Floor, front and rear wall of an underwater crawler's oil-filled body; 40 a year. Datum: x forward from the rear wall, y from the middle, z from the ground.
- Outside faces: x 0, x 500, z 283.
- Side plates, welded on: inside y ±295, sloping in at 30° from z 376 to y ±190. Their lower edges arch up from x 467 over the tracks.
- Lid frame: underside z 423, edges y ±190.
- Supports welded under the floor, 300 apart.
- Rear: 16 mm connectors y 0, ±122, z 405; 20 mm sockets y ±88, z 335; M40 glands y ±30, z 324.7.
- Front: 30 mm sockets y 55, −80, z 383.2; 20 mm sockets at y −25, z 400 and y −150, z 402; 16 mm connector y 190, z 398.
- Head's hinge: four 10 mm lugs welded to the front wall, y ±226 and ±273, z 349–415, pin at x 538, z 355. Behind the outer two the wall reaches only to z 389. Together they pull the wall forward with about 20 kN when the lift cylinder pushes its hardest.
- Floor: hose opening x 80–260, y ±26; M8 screws x 80, 190, 300, y ±48; 20 mm socket x 40, y 110.
- Oil 0.3 bar above the water.

The oil balances the depth, so the pressure left on the walls is only 0.03 MPa. Over the 300 mm between supports, a 5 mm floor sees about 0.5 × 0.03 × 300² / 5² = 54 MPa, well inside S235.

The front wall has more to bear. On its upright part, 590 × 74 mm, the pressure makes 1.3 kN, but the head's lugs pull with about 20 kN. The sum above doesn't cover that: the 5 mm wall and its fold at the lugs must still be worked out before the pan is made. The outer lugs count there with only 40 of their 66 mm, because the wall ends under the sloping sides.

One laser-cut sheet with three folds makes floor and both end walls, so no weld seam runs between floor and end walls. At the front the floor kicks up at 60° from x = 462 to meet the wall at z = 349, which keeps it above the side plates' arched edge. The walls stop at z = 423 under the lid frame and rise beside it to fill the corners below the sloping sides.

All holes are cut flat. Sockets and connectors get 0.5 mm over their diameter; the M40 glands get 41.5 mm, so that they can find their place on the pipes. The valve hoses pass through one rounded window, 186 × 56 mm.

CAD program (OpenSCAD, mm):

```openscad
// Body pan.

$fn = 96;
eps = 0.01;

GLAND_THREAD = 16;  // M16 x 1.5, every electric connector
CLEAR_M8 = 9;
SQUEEZE = 0.2;
BODY_L = 500;
BODY_HALF = 300;
WALL = 5;
BEND_R = 5;  // inner radius
FLOOR_Z = 283;
CREASE_Z = 379;
SHOULDER = 30;
KICK_X = 462;
KICK_ANGLE = 60;
FRAME_HALF = 190;
FRAME_TOP = 443;
FRAME_T = 20;
CONNECTOR_Y = [122, 0, -122];
CONNECTOR_Z = 405;
// compensator, the pump motor's case drain, and the body's own plug
OIL_PORT_Y = [88, -88];
OIL_PORT_Z = 335;
FLOOR_DRAIN = [40, 110];
SOCKET_Y = [55, -80];  // the pump motor's return and pressure lines
SOCKET_D = 30;  // diameters in the wall
DRAIN_SOCKET_D = 20;
FRONT_DRAIN = [-25, 400];
SENSOR_PORT = [190, 398];
FILLER = [-150, 402];
MANIFOLD_X = 60;
MANIFOLD_H = 66;
GASKET_T = 1.5;
GASKET_GAP = GASKET_T * (1 - SQUEEZE);
MANIFOLD_Z = FLOOR_Z + WALL + GASKET_GAP;
GALLERY_Y = 30;
GALLERY_Z = 35.5;
STATIONS = [35, 85, 135, 185];
FLOOR_WINDOW = [186, 56];
WINDOW_R = 10;
MANIFOLD_SCREWS = [for (x = [20, 130, 240], y = [48, -48]) [x, y]];
ELBOW_H = 28;
SOCKET_Z = MANIFOLD_Z + MANIFOLD_H + ELBOW_H;

// Height of the shoulder's underside.
function shoulder_inside(y) =
    CREASE_Z + (BODY_HALF - y) * tan(SHOULDER) - WALL / cos(SHOULDER);

top = FRAME_TOP - FRAME_T;
half = BODY_HALF - WALL;
kick = FLOOR_Z + (BODY_L - KICK_X) * tan(KICK_ANGLE);
connector = GLAND_THREAD / 2 + 0.25;
socket = SOCKET_D / 2 + 0.25;
drain = DRAIN_SOCKET_D / 2 + 0.25;

// Side view of the tub, filled; inset = WALL gives the inner face of the sheet.
module side_view(inset = 0) {
    high = FRAME_TOP + 20;  // the rim trims the top
    offset(r = BEND_R + WALL - inset)
        offset(delta = -BEND_R - WALL)
            polygon([[0, high], [0, FLOOR_Z], [KICK_X, FLOOR_Z], [BODY_L, kick], [BODY_L, high]]);
}

// Section across the body that the sheet fills, under the shoulders and the frame.
module rim() {
    low = FLOOR_Z - 2 * BEND_R;
    difference() {
        offset(r = BEND_R)
            offset(delta = -BEND_R)
                polygon([
                    [half, low], [half, shoulder_inside(half)],
                    [0, shoulder_inside(0)],
                    [-half, shoulder_inside(half)], [-half, low]
                ]);
        translate([-FRAME_HALF, top])
            square([2 * FRAME_HALF, 200]);
    }
}

// Cuts a drawing in (y, z) through the wall that starts at x.
module through_wall(x) {
    translate([x - eps, 0, 0])
        rotate([90, 0, 90])
            linear_extrude(WALL + 2 * eps)
                children();
}

difference() {
    intersection() {
        rotate([90, 0, 0])
            linear_extrude(2 * BODY_HALF, center = true)
                difference() {
                    side_view();
                    side_view(WALL);
                }
        translate([-1, 0, 0])
            rotate([90, 0, 90])
                linear_extrude(BODY_L + 2)
                    rim();
    }

    // rear wall: connectors, oil ports, glands of the supply and return
    through_wall(0) {
        for (y = CONNECTOR_Y)
            translate([y, CONNECTOR_Z]) circle(connector);
        for (y = OIL_PORT_Y)
            translate([y, OIL_PORT_Z]) circle(drain);
        for (s = [1, -1])
            translate([s * GALLERY_Y, MANIFOLD_Z + GALLERY_Z])
                circle(d = 41.5);  // the glands find their place on the pipes
    }

    // front wall: pump lines, case drain, filler, sensor
    through_wall(BODY_L - WALL) {
        for (y = SOCKET_Y)
            translate([y, SOCKET_Z]) circle(socket);
        for (p = [FRONT_DRAIN, FILLER])
            translate(p) circle(drain);
        translate(SENSOR_PORT) circle(connector);
    }

    // the manifold's ports look down into the tub
    translate([0, 0, FLOOR_Z - eps])
        linear_extrude(WALL + 2 * eps) {
            translate([MANIFOLD_X + STATIONS * [1, 1, 1, 1] / len(STATIONS), 0])
                offset(r = WINDOW_R)
                    square(FLOOR_WINDOW - 2 * [WINDOW_R, WINDOW_R], center = true);
            for (p = MANIFOLD_SCREWS)
                translate([MANIFOLD_X + p[0], p[1]]) circle(d = CLEAR_M8);
            translate(FLOOR_DRAIN) circle(drain);
        }
}
```
